Background: twelve coils drive a servo motor, four in series for each phase. x runs from the motor's axis along the tooth, y across it, z from the stack's middle.

Requirements:
- 27 turns, to suit the amplifier's voltage; no more than 0.085 Ω cold.
- 8.8 A continuous, 23.4 A for seconds.
- Former: a core 8.0 × 77.2 with 1.3 corner radii, between flanges at x 23.6 and x 37.9.
- The next coil is the same, 30° round the axis. At least 0.5 mm must remain between the two for insulating paper.
- Both ends rise on the same end of the former, one near each flange, through a board whose top is at z 50.3, and are soldered there.
- Up to 140 °C.
- 120,000 a year, wound on spindle winders.

The channel is 14.3 wide. Eleven turns of 1.18 mm wire, 1.28 over the enamel and laid at 1.3, fill it exactly. With 1.25 mm wire, about 1.35 over its enamel, eleven would need 14.9.

The slot narrows toward the bore, so the layers hold 11, 9 and 7 turns. The third layer starts at the fifth place from the bore. One place further in, it would touch the line midway to the next coil; as laid, 0.6 remains between coils. Each layer lies in the hollows of the one below.

An odd number of layers brings the end out at the outer flange while the start stands at the inner one. Both rise 0.9 above the board for soldering.

The wire is 4.9 m long, which gives 4.9 × 0.0172 / 1.094 = 0.077 Ω. Current density is 8.0 A/mm² at 8.8 A.

The part in CadQuery (millimetres):

```python
"""Coil. 27 turns in three layers, drawn over the wire's enamel."""

import math
import cadquery as cq

SHEET = 0.5
SHEETS = 150
STACK_FROM = 27
STACK = SHEETS * SHEET
STACK_MIDDLE = STACK_FROM + STACK / 2
TOOTH_W = 6
SHOE_BACK = 22.6
BOBBIN_WALL, BOBBIN_END_WALL, BOBBIN_PLAY, BOBBIN_R = 0.9, 1, 0.1, 1.3
ENAMELLED_WIRE = 1.28
WIRE_PITCH = 1.3
LAYERS = (range(0, 11), range(9, 0, -1), range(4, 11))  # the places of each layer's turns, from the bore outward
CROSSOVER = 1  # at the rear, the later turns pass so much higher, over the one that climbs to the second layer
RING_Z = 113.2
BOARD_T = 1.6
LEAD_TIP = 0.9


def polar(radius, angle):
    return radius * math.cos(math.radians(angle)), radius * math.sin(math.radians(angle))


BOBBIN_FROM = SHOE_BACK + BOBBIN_PLAY
BOBBIN_WINDOW = (TOOTH_W + 2 * BOBBIN_PLAY, STACK + 2 * BOBBIN_PLAY)
BOBBIN_CORE = (BOBBIN_WINDOW[0] + 2 * BOBBIN_WALL, BOBBIN_WINDOW[1] + 2 * BOBBIN_END_WALL)


def coil_legs():
    """(x, y) of each straight run beside the tooth, in the order of winding; each layer lies in the hollows of the one below."""
    first_x, first_y = BOBBIN_FROM + BOBBIN_WALL + WIRE_PITCH / 2, (BOBBIN_CORE[0] + WIRE_PITCH) / 2
    return [(first_x + (place + layer % 2 / 2) * WIRE_PITCH, way * (first_y + layer * polar(WIRE_PITCH, 60)[1]))
            for layer, places in enumerate(LAYERS) for place in places for way in (-1, 1)]


def coil_path():
    """The wire's centre line, from lead to lead, as corners with their radii. The turns step on, and cross the layer below, at the rear."""
    legs, tip = coil_legs(), RING_Z + BOARD_T + LEAD_TIP - STACK_MIDDLE
    layers = [layer for layer, places in enumerate(LAYERS) for _ in range(2 * len(places))]
    corners = [(cq.Vector(*legs[0], tip), 0)]
    for k, layer in enumerate(layers[1:]):
        rise = layer * WIRE_PITCH + CROSSOVER * (layers[k] > 0) if k % 2 else layer * polar(WIRE_PITCH, 60)[1]
        z = (1 if k % 2 else -1) * ((BOBBIN_CORE[1] + WIRE_PITCH) / 2 + rise)
        radius = BOBBIN_R + WIRE_PITCH / 2 + layers[k] * WIRE_PITCH / 2
        corners += [(cq.Vector(*leg, z), radius) for leg in legs[k:k + 2]]
    return [*corners, (cq.Vector(*legs[-1], tip), 0)]


corners = coil_path()
edges = []
here = corners[0][0]
for (before, _), (corner, radius), (after, _) in zip(corners, corners[1:], corners[2:]):
    coming, going = (corner - before).normalized(), (after - corner).normalized()
    bend = corner - coming * radius
    edges.append(cq.Edge.makeLine(here, bend))
    here = corner + going * radius
    edges.append(cq.Edge.makeTangentArc(bend, coming, here))
edges.append(cq.Edge.makeLine(here, corners[-1][0]))
path = cq.Wire.assembleEdges(edges)

result = (
    cq.Workplane(cq.Plane(corners[0][0].toTuple(), (1, 0, 0), (0, 0, -1)))
    .circle(ENAMELLED_WIRE / 2)
    .sweep(path, transition="transformed")
)
```
